From the end of a mould plate, a setter turns a wheel buried at its centre. This rod connects the two. u runs from the wheel's axis to the plate's end at 130.
- Wheel: 28 left-hand teeth, normal module 1, helix 45°. Its axis crosses the rod's at 90°, 26.16 mm away.
- Three turns of the wheel in at most 11 turns by hand.
- Inner bush: bore 6, u −21.2 to −13.2. Outer bush: bore 10, u 114 to 130, fitted after the rod. They also take its thrust.
- Passage between them: 15.5 mm. The rod goes in from the plate's end.
- A ratchet, bore 10, sits at u 130.5 to 146.5, held by a 3 mm cross pin at 143.
- Handle: 8 mm hexagon socket, clear of a neighbouring plate that ends at u 148.
- Torque up to 5 Nm; greased; 40 a year.

With axes at 90° and a 45° wheel, the pinion is also 45° and left-hand. The centre distance gives it 9 teeth: 12.73 mm pitch diameter, 14.73 over the tips. That passes the 15.5 mm hole; ten teeth would measure 16.1 and not go in. Three wheel turns take 9.3 turns.

The shank is 15 mm, so bright bar of that size needs no turning there. Beside the pinion it drops to 10.2 mm for 20 mm, which lets the hob run out.

Journals of 5.92 and 9.95 mm run in the bushes. A shoulder at each, with 0.2 mm of gap, takes the thrust. The 9.95 mm end also carries the ratchet, with a hole for its pin. The hexagon is 9 mm long and starts at u 148.5, past the neighbouring plate.

In the passage the pinion can lie 0.39 mm off centre, but the 5.92 mm journal has only 0.04 mm a side in its bush, so a square end would catch on the bush's face. This end therefore has a chamfer of 1 mm at 45°. Its tip measures 3.92 mm, and enters the 6 mm bore from up to 1.04 mm off centre.

The tooth load, 17 mm from the inner bush, bends the 10.2 mm neck to at most 900 × 17 / 104 = 147 N/mm². The 5.92 mm journal is stressed more: its shoulder is 4.2 mm from the bush's middle, which makes 900 × 4.2 / 20.4 = 185 N/mm². The core of the steel yields near 600. The teeth slide, so the rod is case-hardened 16MnCr5 with ground journals.

The model, in build123d:

```python
"""Lock rod. Helical pinion on a rod, with a hexagon for the setter's handle.

z runs along the rod from its inner end, which lies at u -20.5; y points away from the wheel.
"""

from math import acos, cos, degrees, hypot, pi, radians, sin, tan
from build123d import *

TOP = (0, 1, 0)
BOTTOM = (0, -1, 0)
FAR = (1, 0, 0)
THREADS = {"M4": (4, 0.7, 3.3), "M5": (5, 0.8, 4.2), "M6": (6, 1, 5), "M8": (8, 1.25, 6.8), "M8x1": (8, 1, 7),
           "M10": (10, 1.5, 8.5), "M12": (12, 1.75, 10.2), "M16": (16, 2, 14), "M20x1.5": (20, 1.5, 18.5),
           "M30x1.5": (30, 1.5, 28.5), "R1/8": (9.73, 0.907, 8.8), "R1/4": (13.16, 1.337, 11.8), "R3/8": (16.66, 1.337, 15)}

class Holes:
    def __init__(self, name, side, places, d, depth, thread=None, tapped=0, cbore=None, csink=0, flat=False, reamed=False):
        self.name, self.side, self.places, self.d, self.depth = name, side, places, d, depth
        self.thread, self.tapped, self.cbore, self.csink = thread, tapped, cbore, csink
        self.flat, self.reamed = flat, reamed


class Turned:
    def __init__(self, outside, inside=(), grooves=(), sharp=()):
        self.outside, self.inside, self.grooves, self.sharp = outside, inside, grooves, sharp


def polar(radius, angle):
    return radius * cos(radians(angle)), radius * sin(radians(angle))


INTER_END = 130
EDGE = 0.4
ROOT = 0.5
MODULE = 1
TEETH = 28
PINION_TEETH = 9
HELIX = 45
BACKLASH = 0.1
PRESSURE_ANGLE = 20
GEAR_D, PINION_D = (teeth * MODULE / cos(radians(HELIX)) for teeth in (TEETH, PINION_TEETH))
PINION_FROM = 14
PINION_TO = 27
ROD_U = -20.5
ROD_L = 178
ROD_HEX = 8
ROD_HEX_L = 9
CROSS_PIN_U = INTER_END + 13
ROD_BUSH_L = 16
OUTER_BUSH_U = INTER_END - ROD_BUSH_L
TIP_D, SHANK_D = PINION_D + 2 * MODULE, 15
# The inner end is chamfered, to find its bush deep in the passage
LOCK_ROD = Turned([(3.92, 1, 5.92), (5.92, 7.5), (10.2, PINION_FROM), (TIP_D, PINION_TO + 1), (TIP_D, PINION_TO + 3, SHANK_D),
                   (SHANK_D, OUTER_BUSH_U - ROD_U - 0.2), (9.95, ROD_L)], grooves=[(10.2, PINION_TO, 20)])
ROD_HOLES = [Holes("cross pin", TOP, [(0, 5, CROSS_PIN_U - ROD_U)], 3, 11)]
DOWN = (Align.CENTER, Align.CENTER, Align.MAX)


def contour(steps):
    """Radius and z along a row of steps."""
    points, z = [], 0
    for d, end, *cone in steps:
        points += [(d / 2, z), ((cone[0] if cone else d) / 2, end)]
        z = end
    return list(dict.fromkeys(points))


def half_section(piece):
    """A turned piece as (radius, z, is a root). At radii over 3, square edges are chamfered and roots rounded, unless they stay sharp."""
    points = contour(piece.outside) + contour(piece.inside or [(0, piece.outside[-1][1])])[::-1]
    section = []
    for before, point, after in zip(points[-1:] + points, points, points[1:] + points[:1]):
        back, ahead = Vector(before) - point, Vector(after) - point
        eased = point[0] > 3 and point[1] not in piece.sharp and min(back.length, ahead.length) > 0.9
        turn = ahead.normalized().cross(back.normalized()).Z * eased
        if turn > 0.999:
            section += [(p.X, p.Y, False) for p in (way.normalized() * EDGE + point for way in (back, ahead))]
        else:
            section.append((*point, turn < -0.999))
    return section


def facing(point, side):
    """A place whose z points to that side and whose y points up, where it can."""
    across = FAR if side in (TOP, BOTTOM) else Vector(TOP).cross(Vector(side))
    return Plane(point, across, side).location


def drill(rows):
    """Cuts holes into the piece that is being built."""
    for hole in rows:
        with Locations(*[facing(point, hole.side) for point in hole.places]):
            Cylinder(hole.d / 2, hole.depth, align=DOWN, mode=Mode.SUBTRACT)
            if not hole.flat:
                with Locations((0, 0, -hole.depth)):
                    Cone(0, hole.d / 2, hole.d / 2 * tan(radians(20)), align=DOWN, mode=Mode.SUBTRACT)
            if hole.thread:
                Cylinder(THREADS[hole.thread][0] / 2, hole.tapped, align=DOWN, mode=Mode.SUBTRACT)
            if hole.cbore:
                Cylinder(hole.cbore[0] / 2, hole.cbore[1], align=DOWN, mode=Mode.SUBTRACT)
            if hole.csink:
                Cone(0, hole.csink / 2, hole.csink / 2, align=DOWN, mode=Mode.SUBTRACT)


def slot(rows):
    """Cuts slots and pockets into the piece that is being built."""
    for row in rows:
        for start, end in row.runs:
            run = Vector(end) - start
            with BuildSketch(Plane(run / 2 + start, run, row.side)) as pocket:
                RectangleRounded(run.length, row.width, row.radius)
            extrude(pocket.sketch, -row.depth, mode=Mode.SUBTRACT)


def turned(piece, holes=(), slots=()):
    section = half_section(piece)
    with BuildPart() as part:
        with BuildSketch(Plane.XZ) as profile:
            Polygon(*[(r, z) for r, z, _ in section], align=None)
            for r, z, root in section:
                if root:
                    fillet(profile.vertices().sort_by_distance((r, z))[0], ROOT)
            for d, z, width in piece.grooves:
                with Locations((d / 2, z)):
                    Rectangle(d, width, align=Align.MIN, mode=Mode.SUBTRACT)
        revolve(axis=Axis.Z)
        slot(slots)
        drill(holes)
    return part.part


def helical_gear(blank, teeth, pitch_d, start, end, mesh_z):
    """Cuts left-hand involute teeth from start to end; at mesh_z a gap faces +y."""
    pitch_r, helix = pitch_d / 2, acos(teeth * MODULE / pitch_d)
    base_r = pitch_r / hypot(1, tan(radians(PRESSURE_ANGLE)) / cos(helix))

    def involute(r):
        angle = acos(min(1, base_r / r))
        return tan(angle) - angle

    half_gap = (pi * MODULE + 2 * BACKLASH) / (2 * teeth * MODULE)
    flank = [polar(r, degrees(half_gap + involute(r) - involute(pitch_r)))
             for r in (pitch_r + k * MODULE for k in (-1.25, -0.8, -0.4, 0, 0.6, 1.15))]
    with BuildSketch() as gap:
        with BuildLine():
            Spline(*flank)
            Line(flank[0], (pitch_r - 1.25 * MODULE, 0))
            Line(flank[-1], (pitch_r + 2 * MODULE, 0))
            mirror(about=Plane.XZ)
        make_face()
    twist = -degrees(tan(helix) / pitch_r)
    space = Solid.extrude_linear_with_rotation(gap.face(), (0, 0, 0), (0, 0, end - start), twist * (end - start))
    with BuildPart() as gear:
        add(blank)
        with Locations((0, 0, start)), PolarLocations(0, teeth, 90 - twist * (mesh_z - start)):
            add(space, mode=Mode.SUBTRACT)
    return gear.part


pinion = helical_gear(turned(LOCK_ROD, ROD_HOLES), PINION_TEETH, PINION_D, PINION_FROM - 1, PINION_TO + 1, -ROD_U)
with BuildPart() as rod:
    add(pinion)
    with BuildSketch(Plane.XY.offset(ROD_L)):
        Circle(ROD_HEX)
        RegularPolygon(ROD_HEX / 2, 6, major_radius=False, mode=Mode.SUBTRACT)
    extrude(amount=-ROD_HEX_L, mode=Mode.SUBTRACT)

result = rod.part
```
